This bar guides a miter gauge in a saw table's slot, 19.05 to 19.2 mm wide and 9.5 mm deep, undercut to 23.8 mm at its floor so that its lips hold the anti-tip foot down, and carries everything else. From the head's pivot, it takes M6 threads at 0 and 50 mm to the rear and M5 threads at 100 and 140.5 mm, entered up to 8.5 mm from above. Seen from the front, four split rings, 15 × 3 mm, spread against the slot's left wall. They sit 2 mm left of centre, 39, 139 and 239 mm ahead and 121 mm behind, each under an M4 x 8 countersunk screw. An anti-tip foot, 22 mm across with a 12 mm boss, hangs 281 mm ahead on an M5 countersunk screw, its underside level with the bar's. At worst 62 N presses down 40 mm behind the pivot while the table's edge supports the bar 182 mm ahead. The gauge may be 500 mm long; 1,500 a year, for dusty workshops.

The bar must slide freely, stay light and keep its M5 and M6 threads on one line. It is 6061-T6, milled and anodised, 18.9 × 9.4 mm, which leaves 0.15 to 0.3 mm of side play for the rings to take up. It is 445 mm long.

The ring pockets are 15.8 mm across and 3.2 mm deep, and open through the left side in a 12 mm mouth so that the rings can reach the wall. A counterbore 1.6 mm deep in each floor clears the thread's run-out below the screw's head.

The front 22.5 mm is thinned from below to 3.5 mm, which makes room for the foot. Its countersink sinks the screw head 0.5 mm below the top, clear of the work.

The weakest place is the pocket 139 mm ahead: 62 N × 179 mm = 11 N·m on about 92 mm³ gives 120 MPa, half of the alloy's yield of some 240 MPa. All threads go right through, so they are easy to tap and clean.

CAD program (CadQuery, mm):

```python
"""Guide bar."""

import cadquery as cq

EDGE = 0.5
CLEAR = {3: 3.4, 4: 4.5, 5: 5.3, 6: 6.6}  # clearance holes, by screw size
BAR_W, BAR_T, BAR_FRONT, BAR_REAR = 18.9, 9.4, 292, 153
TIP_T, STEP_L = 3.5, 22.5
DISC_X, DISC_FIRST, DISC_PITCH, DISC_REAR = -2, -39, 100, 121
DISC_YS = [DISC_FIRST - k * DISC_PITCH for k in range(3)] + [DISC_REAR]
POCKET_D, POCKET_DEPTH, POCKET_MOUTH = 15.8, 3.2, 12
RUN_OUT = 1.6  # counterbore for the end of a disc screw's thread
T_WASHER_Y = -281
CSK = {3: 6.7, 4: 9, 5: 11.2}  # ISO 10642 heads
TIP_SINK = 0.5
TIP_CSK = CSK[5] + 2 * TIP_SINK
ARC_R = 50
PAWL_Y = 100
KNOB_R = 40.5
LOW = (True, True, False)

top = cq.Workplane("XY", origin=(0, 0, BAR_T))
pocket_floor = cq.Workplane("XY", origin=(0, 0, BAR_T - POCKET_DEPTH))

pockets = (
    pocket_floor.pushPoints([(DISC_X, y) for y in DISC_YS])
    .circle(POCKET_D / 2)
    .extrude(POCKET_DEPTH)
    .pushPoints([(DISC_X - BAR_W / 4, y) for y in DISC_YS])
    .rect(BAR_W / 2, POCKET_MOUTH)
    .extrude(POCKET_DEPTH)
)
step = cq.Workplane("XY", origin=(0, -BAR_FRONT, 0)).box(
    BAR_W, 2 * STEP_L, BAR_T - TIP_T, centered=LOW
)

bar = (
    cq.Workplane("XY", origin=(0, (BAR_REAR - BAR_FRONT) / 2, 0))
    .box(BAR_W, BAR_FRONT + BAR_REAR, BAR_T, centered=LOW)
    .cut(pockets)
    .faces("<Z or >Z")
    .edges()
    .chamfer(EDGE)
    .cut(step)
)
bar = (
    bar.copyWorkplane(pocket_floor)
    .pushPoints([(DISC_X, y) for y in DISC_YS])
    .cboreHole(4, CLEAR[4], RUN_OUT)  # M4 for the discs
)
bar = (
    bar.copyWorkplane(top)
    .pushPoints([(0, PAWL_Y), (0, PAWL_Y + KNOB_R)])
    .hole(5)  # M5 for pawl pivot and thumb knob
    .pushPoints([(0, 0), (0, ARC_R)])
    .hole(6)  # M6 for head pivot and handle
    .pushPoints([(0, T_WASHER_Y)])
    .cskHole(CLEAR[6], TIP_CSK, 90)
)

result = bar
```
